On a brush drive, the toothed pulley on the gearmotor's shaft must line up with the one on the brush. Design the piece that sets its position.

Measured from the gearbox's face, the 14 mm shaft has a 17 mm shoulder that ends at 9 mm, with its edge broken about 0.5. The pulley's 31 mm hub has to start at 21 mm, and the shaft's key at 22 mm. In between, the shaft passes through an arm with an opening 26 mm high, in which the motor slides lengthwise to tension the belt.

An M5 screw in the shaft's end clamps the pulley towards the shoulder with about 3 kN. The piece turns with the shaft at 250 rpm, under a cover. We build 100 drives a year.

The gap from shoulder to hub is 12 mm, so this is a plain sleeve of that length, turned from 6061 bar and parted off. It ends 1 mm before the key and needs no keyway.

A 14.2 mm bore slips over the shaft. The outside is 20 mm: wider than the 17 mm shoulder, and 3 mm clear of the opening above and below.

The tightest spot is the contact with the shoulder. After both chamfers about 29 mm² is left, so 3 kN gives roughly 100 MPa, well under 6061's yield of about 275 MPa. The edges are broken by only 0.3 mm to keep that area.

The part in build123d (millimetres):

```python
"""Motor spacer."""

from functools import cache
from build123d import *

GEARBOX_SHAFT = 14
ARM_T = 15
MOTOR_HUB_Z = 6
MOTOR_SHOULDER = (17, 9)


def half_section(outside, inside=None, start=0, edge=0.5):
    """Corners (r, z) of a round piece from its steps (diameter, up to z), outside and inside; every edge that stands out is chamfered."""
    def steps(rows):
        return [p for (d, z), z0 in zip(rows, [start, *(z for _, z in rows)]) for p in (Vector(d / 2, z0), Vector(d / 2, z))]
    corners, out = steps(outside) + steps(inside or [(0, outside[-1][1])])[::-1], []
    for a, b, c in zip(corners[-1:] + corners, corners, corners[1:] + corners[:1]):
        size = min(edge, 0.3 * (b - a).length, 0.3 * (c - b).length)
        out += [b + (a - b).normalized() * size, b + (c - b).normalized() * size] if b.X and size and (b - a).cross(c - b).Z > 0 else [b]
    return [(round(p.X, 3), round(p.Y, 3)) for p in out]


def outline(points, plane=Plane.XY, radius=0):
    with BuildSketch(plane) as sketch:
        with BuildLine():
            Polyline(*points, close=True)
        make_face()
        if radius:
            fillet(sketch.vertices(), radius)
    return sketch.sketch


def turn(section):
    revolve(outline(section, Plane.XZ), Axis.Z)


def round_piece(section):
    with BuildPart() as piece:
        turn(section)
    return piece.part


MOTOR_SPACER_L = ARM_T + MOTOR_HUB_Z - MOTOR_SHOULDER[1]
MOTOR_SPACER = half_section([(20, MOTOR_SPACER_L)], [(GEARBOX_SHAFT + 0.2, MOTOR_SPACER_L)], edge=0.3)


@cache
def make_motor_spacer():
    """The motor pulley is clamped against it, in line with the brush's. z = 0 is the end on the shoulder, 9 mm from the gearbox's face"""
    return round_piece(MOTOR_SPACER)


result = make_motor_spacer()
```
